The swivelling drive turret of a robot vacuum is a cup, 35 mm outside and 32.4 inside, that needs closing from below so that its axle stays in and hair stays out; we build 100,000 a year. From the axle's centre, y along the axle, the cup's rim lies 6.6 down and the floor 11 down, posts for 2.2 mm screws (heads 4.2 × 1.8) end 4 down at x ±11, and half-round bearings, 6 in x and 2.6 in y, at y ±10.2 end level with the 2 mm steel axle, which is 21 long and may float only 0.1 each way. Tyres of 22 × 3 turn at y ±6.4, crown gear teeth sweep to 6.7 below the axle at y 3.2 to 4.6, and at stall the axle is pushed 18 N fore and aft and 7 N endways; nothing rigid may come within 2.5 mm of the floor.

The cap completes the axle's bearings, so I mould it in acetal, which runs on steel with a little grease. Two walls rise to the axle's height and form the lower halves of bores 2.2 across. The bores are blind: their floors take the end thrust and limit the float to 0.1 mm.

The disc is 1.2 thick and ends 7.8 mm below the axle, 3.2 above the floor. Two slots, 19.6 × 4.6, let the tyres through with 0.8 of room at each side. The crown gear's teeth reach 0.1 mm below the disc's upper face, so a hollow of 7 × 3, 0.4 deep, clears them by 0.3. The gear has teeth on one side only, but the cap also goes on half a turn round, and the teeth would then run into a solid disc; so there is a hollow at y −4 as well as at y 4, and the cap fits either way.

A raised ring fits inside the cup and centres the cap. The screw heads sit in pockets and stay 0.5 mm inside the underside, clear of the floor. Every feature opens up or down, so the mould needs no slide.

The part in FreeCAD (millimetres):

```python
"""Turret cap, as it sits in the robot: z is the height above the floor, and the axle's centre lies at z = 11."""

import math
import FreeCAD as App
import Part
from FreeCAD import Vector

THIN = 1.3
RIB_DRAFT = 0.6
SMALL = (2.2, 6.5, 4.2, 1.8)
SMALL_CLEAR = 2.5
RUN_BORE = 2.2
TURRET_D = 35
TURRET_Z = 3.2
CAP_T = 1.2
TURRET_SCREW_X = 11
TURRET_SEAT_Z = 5.5
TURRET_BOSS_Z = 7
TYRE_D = 22
TYRE_W = 3
TYRE_GAP = 0.8
WHEEL_Y = 6.4  # less than 7.3, the tyre's radius over the crown gear's ratio of 1.5, so that a blocked turret always swings
CROWN_TIP = 3.2
AXLE_Z = TYRE_D / 2
AXLE_L, AXLE_FLOAT, JOURNAL_Y, JOURNAL_W = 21, 0.1, 10.2, 2.6


def lean(height, angle=RIB_DRAFT):
    return abs(height) * math.tan(math.radians(angle))


SIDES = (1, -1)
TURRET_SCREWS = [(s * TURRET_SCREW_X, 0) for s in SIDES]


def pad(length, width, radius, x, y, z0, z1):
    """A block about x, y, its upright edges rounded."""
    block = Part.makeBox(length, width, z1 - z0, Vector(x - length / 2, y - width / 2, z0))
    return block.makeFillet(radius, [e for e in block.Edges if e.BoundBox.ZLength > (z1 - z0) / 2])


def turned(corners):
    """Revolves a profile of corners (r, z) about z."""
    points = [Vector(u, 0, v) for u, v in corners]
    face = Part.Face(Part.makePolygon(points + points[:1]))
    return face.revolve(Vector(0, 0, 0), Vector(0, 0, 1), 360)


def bosses(spots, root, tip, d, angle=RIB_DRAFT):
    """Drafted round bosses, d across at their tips."""
    return [Part.makeCone(d / 2 + lean(tip - root, angle), d / 2, tip - root, Vector(x, y, root)) for x, y in spots]


def holes(spots, z0, z1, d):
    return [Part.makeCylinder(d / 2, z1 - z0, Vector(x, y, z0)) for x, y in spots]


def axle_bearings(root):
    """Two walls outside the wheels, with half of a blind bearing in each; the axle's ends bear on their floors, and so set the depth of mesh."""
    slope = lean(AXLE_Z - root)
    u, v = 6 / 2, JOURNAL_W / 2 + slope
    # the wedge narrows along y, and is then stood upright
    wall = Part.makeWedge(-u, root, -v, -v + slope, -u + slope, u, AXLE_Z, v, v - slope, u - slope)
    wall.rotate(Vector(0, 0, 0), Vector(1, 0, 0), 90)
    length = AXLE_L + 2 * AXLE_FLOAT
    bore = Part.makeCylinder(RUN_BORE / 2, length, Vector(0, -length / 2, AXLE_Z), Vector(0, 1, 0))
    return [wall.translated(Vector(0, s * JOURNAL_Y, 0)).cut(bore) for s in SIDES]


r, top = TURRET_D / 2, TURRET_Z + CAP_T
cap = turned([(0, TURRET_Z), (r - 0.5, TURRET_Z), (r, TURRET_Z + 0.5), (r, top), (r - THIN - 0.12, top), (r - THIN - 0.3, top + 1.2), (r - 2.55, top + 1.2), (r - 2.6, top), (0, top)])
cap = cap.multiFuse(axle_bearings(top - 0.5) + bosses(TURRET_SCREWS, top - 0.5, TURRET_BOSS_Z, SMALL[2] + 2.8)).removeSplitter()

cuts = holes(TURRET_SCREWS, TURRET_Z, TURRET_SEAT_Z, SMALL[2] + 0.4)
cuts += holes(TURRET_SCREWS, TURRET_SEAT_Z, TURRET_BOSS_Z, SMALL_CLEAR)
for s in SIDES:
    cuts.append(pad(7, 3, 0.5, 0, s * (CROWN_TIP + 0.8), top - 0.4, top + 0.1))  # room for the crown gear's teeth, whichever way round the cap goes on
    cuts.append(pad(19.6, TYRE_W + 2 * TYRE_GAP, 0.8, 0, s * WHEEL_Y, TURRET_Z - 1, top + 0.1))
for tool in cuts:
    cap = cap.cut(tool)

result = cap.removeSplitter()
Part.show(result)
```
